We need ballast at the back of a side-loading forklift, one piece each side of a middle weight. Each must bring at least 400 kg, as low as it will go. 40 a year.

Measure from the rear face of the bay's front wall, the bay floor and the truck's centreline. The back wall is 369 behind the front wall. The floor is open in the middle: its front rim runs from 0 to 60 and its rear rim from 309 to 369. Cables cross 254 above the floor. Lengthwise, the middle weight ends at 320 and a moving trolley passes at 1,010.

The front wall is 12 thick and has 17.5 holes at 450 and 880 from the centreline, 180 above the floor. A hoist lowers the weight in from above. It must not shift under braking.

The bay is small for 400 kg, so density matters and the shape should fill the room. A plain block of 340 × 670 × 250 in steel weighs 57.0 dm³ × 7.85 = 447 kg. Cast iron of the same size would give about 410 and need a pattern, for only 40 pieces a year. Sawing a billet of S235 needs no tooling.

The 340 depth carries the block over the floor's opening and 31 onto the rear rim, and leaves 29 to the back wall. The length leaves 10 at each end, to the middle weight and to the trolley. The height stays 4 under the cables.

Two M16 holes in the front face, 430 apart and 36 deep, meet the wall's holes. An M16 × 40 screw leaves 28 of thread in the block. A third M16 hole, in the middle of the top, takes a lifting eye, so the block hangs level on the hoist.

The part in CadQuery (millimetres):

```python
"""Side weight."""

import cadquery as cq

SIDE_T = 15
BELLY_Z = 105
WEIGHT_H, WEIGHT_Z = 250, BELLY_Z + SIDE_T
SIDE_WEIGHT = (340, 670)
WEIGHT_SCREW_Y, WEIGHT_SCREW_Z, WEIGHT_THREAD = 215, 300, 36  # to each side of the billet's middle; above the ground, like BELLY_Z and WEIGHT_Z; depth of the holes


def weight(across, along):
    """A billet along y, with its tapped face on x = 0 and its underside on z = 0. Its middle is y = 0, which lies 665 from the truck's centreline."""
    return (
        cq.Workplane("XY")
        .box(across, along, WEIGHT_H, centered=(False, True, False))
        .faces("<X")
        .workplane(origin=(0, 0, 0))
        .pushPoints([(s * WEIGHT_SCREW_Y, WEIGHT_SCREW_Z - WEIGHT_Z) for s in (-1, 1)])
        .hole(16, WEIGHT_THREAD)
        .faces(">Z")
        .workplane(origin=(across / 2, 0, WEIGHT_H))
        .hole(16, WEIGHT_THREAD)
    )


result = weight(*SIDE_WEIGHT)
```
